The part is the spindle of a small outrunner motor that drives a quadcopter's propeller directly at 21,500 rpm. Heights are from the motor's mounting face.

- Two ball bearings, bore 6 mm, with inner rings at 2.8 to 6.8 and 11.4 to 15.4. The inner rings are 7.8 mm across, and the outer parts begin at 7.9 mm.
- The rotor's cap has a 5 mm bore from 16 to 20 and must never slip.
- Propeller hub: bore 5.03 mm, from 20 to 27. Above it comes an M5 nut, 7.1 mm high.
- Below, an M3 x 6 screw with a 0.8 mm washer presses an O-ring of 1 mm cord against the lower inner ring.
- Thrust is 22 N upward.
- The rotor must lift out by hand once the M3 screw is removed.
- Damp night air; 12,000 a year.

The journal must be hard, round and slow to rust, so I choose stainless 420: turned soft, induction-hardened at journal and seat, then ground.

The journal is 5.988 mm, a sliding fit, so the rotor lifts out by hand and no fitting force passes through the balls. Its lower end stands out 0.8 mm below the lower inner ring. The washer seats on that end, so the O-ring's squeeze is set by the shaft and not by how hard the screw is turned. The M3 thread is 6 mm deep for a screw that enters 5.2 mm.

A collar between 15.4 and 16 rests on the upper inner ring. At 7.4 mm across it stays clear of the standing parts. Above it the shaft is 5.025 mm, a 0.025 mm press in the cap. The propeller's seat is 4.98 mm, so the hub slides on. The M5 thread starts at 25, 2 mm below the hub's top, so the nut clamps before it runs out of thread, and ends at 34.5, just above the nut.

The model, in FreeCAD:

```python
"""Shaft."""

import FreeCAD as App
import Part
from FreeCAD import Vector

M3_CORE = 2.5
TUBE_TOP = 15.4
BEARING_BORE = 6
COLLAR_D = 7.4
CAP_Z = 16
SEAT_Z = 20
SHAFT_D, SHAFT_Z, SHAFT_TOP, SHAFT_THREAD_Z = 5, 2, 34.5, 25    # M5 propeller seat; the thread passes the nut's nylon insert
SHAFT_PRESS, SHAFT_PLAY = 0.025, 0.02
JOURNAL_PLAY = 0.012                # 5.985 to 5.991: the bell lifts off by hand, and the O-ring preloads the bearings
SHAFT_TAP, SHAFT_DRILL = 6, 8
EDGE = 0.3                          # lead-in chamfers


def section(points):
    """Half a section (radius, height), to revolve about Z."""
    return Part.Face(Part.makePolygon([Vector(r, 0, z) for r, z in points + points[:1]]))


JOURNAL_D, PRESS_D, PROP_SEAT_D = BEARING_BORE - JOURNAL_PLAY, SHAFT_D + SHAFT_PRESS, SHAFT_D - SHAFT_PLAY

shaft = section([(0, SHAFT_Z), (JOURNAL_D / 2 - EDGE, SHAFT_Z), (JOURNAL_D / 2, SHAFT_Z + EDGE), (JOURNAL_D / 2, TUBE_TOP), (COLLAR_D / 2, TUBE_TOP), (COLLAR_D / 2, CAP_Z),
                 (PRESS_D / 2, CAP_Z), (PRESS_D / 2, SEAT_Z - EDGE), (PROP_SEAT_D / 2, SEAT_Z), (PROP_SEAT_D / 2, SHAFT_THREAD_Z), (SHAFT_D / 2, SHAFT_THREAD_Z),
                 (SHAFT_D / 2, SHAFT_TOP - 0.6), (SHAFT_D / 2 - 0.6, SHAFT_TOP), (0, SHAFT_TOP)]).revolve(Vector(0, 0, 0), Vector(0, 0, 1), 360)
shaft = shaft.cut(Part.makeCylinder(3 / 2, SHAFT_TAP, Vector(0, 0, SHAFT_Z)))
shaft = shaft.cut(Part.makeCylinder(M3_CORE / 2, SHAFT_DRILL, Vector(0, 0, SHAFT_Z)))

result = shaft.removeSplitter()
Part.show(result)
```
